This rod carries the sawing bow of a band saw on the piston of its lift cylinder. Heights are from the piston's top face, with the bow down.
- Piston: M24 thread, 44 mm deep; the rod stands on its top face.
- Cylinder head: from 340 to 380 mm, with a 40 mm bore, an O-ring and a wiper. The rod slides 340 mm through it. Both seals are fitted before the bow.
- Bow, guided by a column: a bridge 20 mm thick, its underside at 420 mm, with a 24 mm hole. It rests on a pair of spherical washers, 36 mm outside, 21 mm inside and 11 mm high, which stand on the rod.
- Above the bridge come a washer 3 mm thick (17 x 30 mm) and an M16 lock nut 19.6 mm high. They hold the bow, but leave it free to shift 2 mm and to tilt.
- Load: 11 kN at full pressure.
- Coolant and chips; 200 a year.

The column guides the bow, so the rod should only push. If its upper end were clamped, any error between cylinder and column would bend it and wear the seals.

The end is therefore stepped. A shoulder at 409 mm carries the spherical washers. Above it, a 20 mm neck has 2 mm of room all round in the bridge. The neck is 31.5 mm long: 11 for the washers, 20 for the bridge and 0.5 of play. The nut tightens its washer on the neck's end, not on the bridge, so the play stays.

The rod is turned from C45, ground undersize, hard chromed against chips and coolant, and ground over the chrome to 39.95 mm for the head's bore. The head sets this diameter; 11 kN gives only 11 060 / 672 = 16 N/mm² under the washers.

Below the shoulder a 20° taper runs down to 36 mm, so O-ring and wiper slide on uncut. It stays outside the head in every position. At the foot, a 19.5 mm relief behind the M24 thread lets the rod seat squarely on the piston.

A plain round rod would have nothing to hold it by: it would turn in its seals with the lock nut, which then couldn't be tightened, and undoing the nut might unscrew the rod from the piston. Its upper end therefore has a hexagon socket, 8 mm across flats and 8 mm deep, for a key that holds it. The drilled hole goes 2 mm deeper, for the broach's chips.

The key bears the nut's whole torque, so the nut is tightened to 50 N·m, about what an M10 screw takes through the same socket. Up to 32 of it turns the nut's nylon, and the rest seats the washer. The bow's cable clamp sits 26 mm above the rod's end, too low for the key's 36 mm arm: it is fitted after the nut, and comes off before the nut is undone.

CAD program (OpenSCAD, mm):

```openscad
// Lift rod.

$fn = 96;

RUN = 0.05;
SEAL_RAMP = 20;  // degrees of the lead-in over which the seals are pushed on the rod
SEAT_Z = 395;
ROD_D = 40;
SPIGOT = 5;
LIFT = 340;
LIFT_HEAD_T = 35;
LIFT_BARREL_L = 470;
LIFT_PISTON_Z = LIFT_HEAD_T + SPIGOT + 3;  // clear of the foot when the bow lies on its stop bolt
LIFT_PISTON_L = LIFT_HEAD_T + LIFT_BARREL_L - SPIGOT - LIFT - LIFT_PISTON_Z;  // with its stop tube
BRIDGE_Z = 975;
BRIDGE_T = 20;
BALL_WASHER_D = 36;
BALL_WASHER_H = 11;
ROD_NECK_D = 20;
ROD_END_PLAY = 0.5;
ROD_STUD = [16, 26];
ROD_KEY = [8, 8];  // socket for the key that holds the rod while its nut is turned: across flats and depth
eps = 0.01;

// Turns steps of [diameter, end] along Z, with both ends chamfered.
module shaft(start, steps, edge = 0.5) {
    n = len(steps);
    points = [
        for (i = [0 : n - 1])
            each [
                [steps[i][0] / 2, i == 0 ? start : steps[i - 1][1]],
                [steps[i][0] / 2, steps[i][1]]
            ]
    ];
    first = steps[0][0] / 2;
    last = steps[n - 1][0] / 2;
    z = steps[n - 1][1];
    rotate_extrude()
        polygon([
            [0, start],
            [first - edge, start],
            [first, start + edge],
            for (i = [1 : len(points) - 2]) points[i],
            [last, z - edge],
            [last - edge, z],
            [0, z]
        ]);
}

// Tapers a shaft's diameter d down to small, toward the shoulder at z that looks along +Z.
module seal_ramp(d, small, z, angle = SEAL_RAMP) {
    outer = d / 2 + 1;
    rotate_extrude()
        polygon([
            [small / 2, z],
            [outer, z - (outer - small / 2) / tan(angle)],
            [outer, z + eps],
            [small / 2, z + eps]
        ]);
}

// Sinks a hexagon socket into a shaft's upper end at z; its drilled hole goes 2 deeper, for the broach's chips.
module hex_socket(flats, depth, z) {
    translate([0, 0, z - depth])
        cylinder(d = flats / cos(30), h = depth + 1, $fn = 6);
    translate([0, 0, z - depth - 2])
        cylinder(d = flats + 0.2, h = depth + 3);
}

LIFT_ROD_Z = LIFT_PISTON_Z + LIFT_PISTON_L;
LIFT_ROD_L = BRIDGE_Z - BALL_WASHER_H - SEAT_Z - LIFT_ROD_Z;
ROD_NECK_L = BALL_WASHER_H + BRIDGE_T + ROD_END_PLAY;
ROD_END_L = ROD_NECK_L + ROD_STUD[1];

difference() {
    shaft(-38, [
        [24, -6],
        [19.5, 0],
        [ROD_D - RUN, LIFT_ROD_L],
        [ROD_NECK_D, LIFT_ROD_L + ROD_NECK_L],
        [ROD_STUD[0], LIFT_ROD_L + ROD_END_L]
    ], edge = 1.5);
    seal_ramp(ROD_D, BALL_WASHER_D, LIFT_ROD_L);
    hex_socket(ROD_KEY[0], ROD_KEY[1], LIFT_ROD_L + ROD_END_L);
}
```
